This upright carries a coffee machine's overhanging top and hides tank and heater. It forms the front and right side; the back stays open. Datum: x = 0 front face, rear positive; y = 0 centre; z = 0 top.

- Outside: x = 0 to 194, right side y = -102, foot at z = -490
- Separate left wall: inner face y = 101.1, front edge x = 2.9
- The base's body passes through the front's foot: half-width 85.0, sides leaning in 4.5°, 30 high
- M4 screws at the foot: (25, -93), (165, -93)
- On top: 3 mm rivets at (12, -93), (178, -93); 3.5 mm tank screw at (115, -93)
- Tank hangs inside, reaching y = -79
- Filter carrier: 3 mm rivets in the front, y = ±60, z = -7.5
- Rear screws, 3.5 mm: y = -93, z = -12, -45, -430
- 100 N down at x = -118
- Steam, daily wiping
- 3,000 a year

Steam and wiping call for stainless, so this is 304 sheet, laser-cut and folded. The load's lever to the middle of the column is 215 mm, or 21.5 N·m. Two side walls 194 deep in 0.91 mm sheet have a section modulus of 11,400 mm³, so the stress is about 2 MPa. Thicker sheet would only add weight.

The right wall turns inwards at top, foot and rear in 16 mm flanges. They hold every screw and rivet on that side and stop at y = -86, which leaves the tank 7 mm to pass.

On the left, the front turns back 18 mm, set in by one thickness. It tucks behind the separate wall with 15 mm of overlap for spot welds.

The notch at the foot follows the base's leaning sides with 0.3 mm a side and 0.4 mm above.

The model, in FreeCAD:

```python
"""Column."""

from math import radians, tan

import FreeCAD as App
import Part
from FreeCAD import Vector

T, R = 0.91, 1  # housing sheet: thickness, inside radius
BEND = T + R
M4_CLEAR = 4.5
ST35_CLEAR = 4.2
RIVET_HOLE = 3.2
COL_W, COL_D, COL_H = 204, 194, 490
LAP = 18  # so deep a channel would hit the brake's ram, so the left wall is lapped on
FLANGE_Y, FIX_Y = 86, 93  # inner edge of all flanges, and the line of their holes
TONGUE_SCREWS = [(y, -12) for y in (FIX_Y, -FIX_Y)]
REAR_SCREWS = [(y, z) for z in (-45, -430) for y in (FIX_Y, -FIX_Y)]
BOLTS = [(x, y) for x in (25, 165) for y in (FIX_Y, -FIX_Y)]
WASHERS = [(x, y) for x in (12, 178) for y in (FIX_Y, -FIX_Y)]
HOOK_RIVETS = [(y, -7.5) for y in (60, -60)]
BASE_WALL = 2
BASE_W = 171
BASE_DRAFT = 4.5
SKIRT = 4.5
DECK_Z = 32
EAR_X = 115
EAR_YS = (60, -FIX_Y)


def rounded(box, bends, radius):
    """Box with some edges rounded, each given by its direction from the centre."""
    b = box.BoundBox
    mids = [
        b.Center + Vector(x * b.XLength / 2, y * b.YLength / 2, z * b.ZLength / 2)
        for x, y, z in bends
    ]
    edges = [e for e in box.Edges if any((e.CenterOfMass - m).Length < 0.01 for m in mids)]
    return box.makeFillet(radius, edges)


def bent(outside, inside, bends):
    """Bent sheet, left between two blocks that are rounded at the bends."""
    return rounded(outside, bends, BEND).cut(rounded(inside, bends, R))


def span(x0, x1, y0, y1, z0, z1):
    return Part.makeBox(x1 - x0, y1 - y0, z1 - z0, Vector(x0, y0, z0))


def holes(centres, d, axis):
    return [Part.makeCylinder(d / 2, 2 * BEND, c - axis * BEND, axis) for c in centres]


def holes_xy(points, d, z=0):
    return holes([Vector(x, y, z) for x, y in points], d, Vector(0, 0, 1))


def holes_yz(points, d, x=0):
    return holes([Vector(x, y, z) for y, z in points], d, Vector(1, 0, 0))


def flanged_wall():
    """The column's right wall with its top, bottom and rear flange."""
    w = COL_W / 2
    x0, x1 = BEND + 1, COL_D - BEND - 1
    z0, z1 = BEND - COL_H, -BEND
    wall = bent(
        span(x0, x1, -w, -FLANGE_Y, -COL_H, 0),
        span(x0, x1, T - w, -FLANGE_Y, T - COL_H, -T),
        [(0, -1, -1), (0, -1, 1)],
    )
    rear = bent(
        span(x0, COL_D, -w, -FLANGE_Y, z0, z1),
        span(x0, COL_D - T, T - w, -FLANGE_Y, z0, z1),
        [(1, -1, 0)],
    )
    return wall.fuse(rear).cut(
        holes_xy(WASHERS, RIVET_HOLE)
        + holes_xy(BOLTS, M4_CLEAR, z=-COL_H)
        + holes_yz(TONGUE_SCREWS + REAR_SCREWS, ST35_CLEAR, x=COL_D)
    )


w = COL_W / 2
notch = BASE_W / 2 + 0.3 - (SKIRT + BASE_WALL) * tan(radians(BASE_DRAFT))
notch_h = DECK_Z - BASE_WALL + 0.4
notch_top = notch - notch_h * tan(radians(BASE_DRAFT))

channel = bent(
    span(0, LAP, -w, w - T, BEND - COL_H, -BEND),
    span(T, LAP, T - w, w - 2 * T, BEND - COL_H, -BEND),
    [(-1, -1, 0), (-1, 1, 0)],
)
part = (
    flanged_wall()
    .fuse(channel)
    .fuse(span(0, T, BEND + 1 - w, w - BEND - 1 - T, -COL_H, BEND - COL_H))
)

# notch over the base
outline = [(-notch, 0), (notch, 0), (notch_top, notch_h), (-notch_top, notch_h), (-notch, 0)]
outline = Part.makePolygon([Vector(0, y, z - COL_H) for y, z in outline])
part = part.cut(Part.Face(outline).extrude(Vector(T, 0, 0)))
part = part.cut(holes_xy([(EAR_X, EAR_YS[1])], ST35_CLEAR))
part = part.cut(holes_yz(HOOK_RIVETS, RIVET_HOLE))

result = part.removeSplitter()
Part.show(result)
```
